Each finger of a robot hand is worked by a small servo that winds two 0.6 mm lines: one closes the finger, the other opens it. Design the pulley that goes on the servo.

To close fully, the closing line must be drawn in 32 mm while the opening line pays out 23 mm. Both must stay taut. The servo turns 270° at most and stalls at 0.45 N m. Heights count from the top of its case: a boss ends at 2 mm, and the spline, 4.8 mm with 20 teeth, ends at 5.5 mm and takes an M2 screw. There is 8.3 mm of height, screw head included. Both lines run off toward the finger, one from either side of the pulley. The next servo's axis is 18.5 mm away and carries a pulley as well. The hands need 200 a year between them.

Two different travels from one rotation mean two radii. I use 255° of the servo's 270°, which is 4.45 rad. The closing groove then needs 32 / 4.45 = 7.2 mm and the opening one 23 / 4.45 = 5.2 mm. At stall the closing line pulls 0.45 / 0.0072 = 62 N.

The larger groove lies at the bottom, so the pulley steps inward as it rises. It prints upright without supports, in 0.1 mm layers of solid PETG. The largest diameter is 15.4 mm, which leaves 3.1 mm to the next pulley. Each groove is 0.8 mm deep, so the 0.6 mm line lies below the rims.

The body runs from 2.3 to 7.3 mm, just clear of the boss. Its toothed socket is 0.06 mm tight on the spline, and the screw's head, partly sunk in the top, bears on a 0.9 mm web. Each line leaves its groove through a 0.8 mm notch and is knotted behind it, so it can't slip round.

Both knots are sunk into the pulley. In 0.6 mm line a knot is about 1.5 mm thick. On the top face the opening line's knot would reach 8.8 mm, which is 0.5 mm too high. On the step between the grooves, about 4.8 mm up, the closing line's knot would reach 6.3 mm. As it came round it would strike the opening line, whose underside leaves the pulley at 5.8 mm. So the upper knot lies in a pocket 1.7 mm wide from the screw's counterbore out to the notch, with its floor at 5.7 mm, and reaches 7.2 mm. The closing line's notch opens through the bottom face instead, from a height of 4 mm down, and leads inward to a 2 mm hole for the knot, 4.6 mm from the axis and 2.4 mm deep from below. The closing line is therefore knotted in before the pulley goes on the servo.

The part in build123d (millimetres):

```python
"""Tendon pulley."""

import math
from collections import namedtuple
from build123d import *

CUT = Mode.SUBTRACT
X, Y, Z = Vector(1, 0, 0), Vector(0, 1, 0), Vector(0, 0, 1)
FAR = 400
SMALL = (2.5, 4.8, 1.7)
TIGHT = 0.06
Servo = namedtuple("Servo", "length width height offset lug_top lug_under span pitch pair spline spline_top teeth thread hole eye")
MICRO = Servo(23, 12, 22, 5.5, -4, -6, 32.5, 28, (0,), 4.8, 5.5, 20, 2, SMALL, 2.5)
SERVO_BOSS = 2
TENDON_X = 5.2
TENDON_WEB = 6.4
TENDON_GROOVES = ((7.2, 3.7), (TENDON_X, 6.1))  # radius and height: the closing line spans the joints, and so needs more travel


def polar(radius, angle):
    return radius * math.cos(math.radians(angle)), radius * math.sin(math.radians(angle))


def across(axis, at):
    """The sketch plane square to an axis: (y, z) across X, (x, z) across Y, (x, y) across Z."""
    return Plane.YZ.offset(at) if axis is X else Plane.XZ.offset(-at) if axis is Y else Plane.XY.offset(at)


def rod(d, places, start, end, mode=Mode.ADD):
    """A cylinder along the z of each place."""
    with Locations([p * Pos(0, 0, (start + end) / 2) for p in (places if isinstance(places, list) else [places])]):
        Cylinder(d / 2, abs(end - start), mode=mode)


def bore(d, places, start, end):
    rod(d, places, start, end, CUT)


def slab(axis, span, outline, r=0, mode=Mode.ADD, place=Pos()):
    """A polygon with corner radius r, or a sketch, extruded along an axis from span[0] to span[1]."""
    with BuildSketch(Plane(place * across(axis, span[0]).location)) as sketch:
        if isinstance(outline, list):
            Polygon(*outline, align=None)
            if r:
                fillet(sketch.vertices(), r)
        else:
            add(outline)
    extrude(sketch.sketch, amount=span[1] - span[0], dir=(place * Pos(axis)).position - place.position, mode=mode)


def corners(us, vs):
    (u0, u1), (v0, v1) = sorted(us), sorted(vs)
    return [(u0, v0), (u1, v0), (u1, v1), (u0, v1)]


def block(xs, ys, zs, r=0, axis=Z, mode=Mode.ADD, place=Pos()):
    """A box between limits, its edges along axis rounded by r."""
    span, us, vs = (xs, ys, zs) if axis is X else (ys, xs, zs) if axis is Y else (zs, xs, ys)
    slab(axis, span, corners(us, vs), r, mode, place)


def pocket(xs, ys, zs, r=0, axis=Z, place=Pos()):
    block(xs, ys, zs, r, axis, CUT, place)


def about(half):
    return -half, half


def spun(profile, place=Pos(), mode=Mode.ADD):
    """A profile of (radius, z) revolved about the z of a place."""
    with BuildSketch(Plane(place * Plane.XZ.location)) as sketch:
        Polygon(*profile, align=None)
    revolve(sketch.sketch, Axis(place.position, Plane(place).z_dir), mode=mode)


def screw_holes(places, hole, grip, length, sink=FAR):
    """For screws whose heads bear at the places: counterbore, clearance hole through the grip, and a pilot hole if the screw forms its own thread."""
    clear, head, pilot = hole
    if sink:
        bore(head, places, 0, sink)
    if grip:
        bore(clear, places, -grip, 0)
    if length:
        bore(pilot, places, -length - 1, -grip)


def spline_outline(servo, tight=0):
    return [polar((servo.spline - tight) / 2 - 0.2 * (k % 2), 90 + 180 * k / servo.teeth) for k in range(2 * servo.teeth)]


low, high = SERVO_BOSS + 0.3, 7.3
with BuildPart() as part:
    grooves = [point for r, z in TENDON_GROOVES for point in ((r + 0.5, z - 0.8), (r - 0.3, z), (r + 0.5, z + 0.8))]
    spun([(0, low), (grooves[0][0], low), *grooves, (grooves[-1][0], high), (0, high)])
    slab(Z, (0, MICRO.spline_top), spline_outline(MICRO, TIGHT), mode=CUT)
    screw_holes(Pos(0, 0, TENDON_WEB), (2.2, 4.4, 0), 1, 0)
    # Each line leaves its groove by a notch and is knotted behind it: the closing line in a hole from below, the opening line in a pocket from above
    (closing, closing_z), (opening, opening_z) = TENDON_GROOVES
    pocket(about(0.4), (-closing - 1, -4.6), (0, closing_z + 0.3))
    bore(2, Pos(0, -4.6), 0, low + 2.4)
    pocket(about(0.4), (3, opening + 1), (opening_z, high))
    pocket(about(0.85), (2, opening - 1.2), (5.7, high))

result = part.part
```
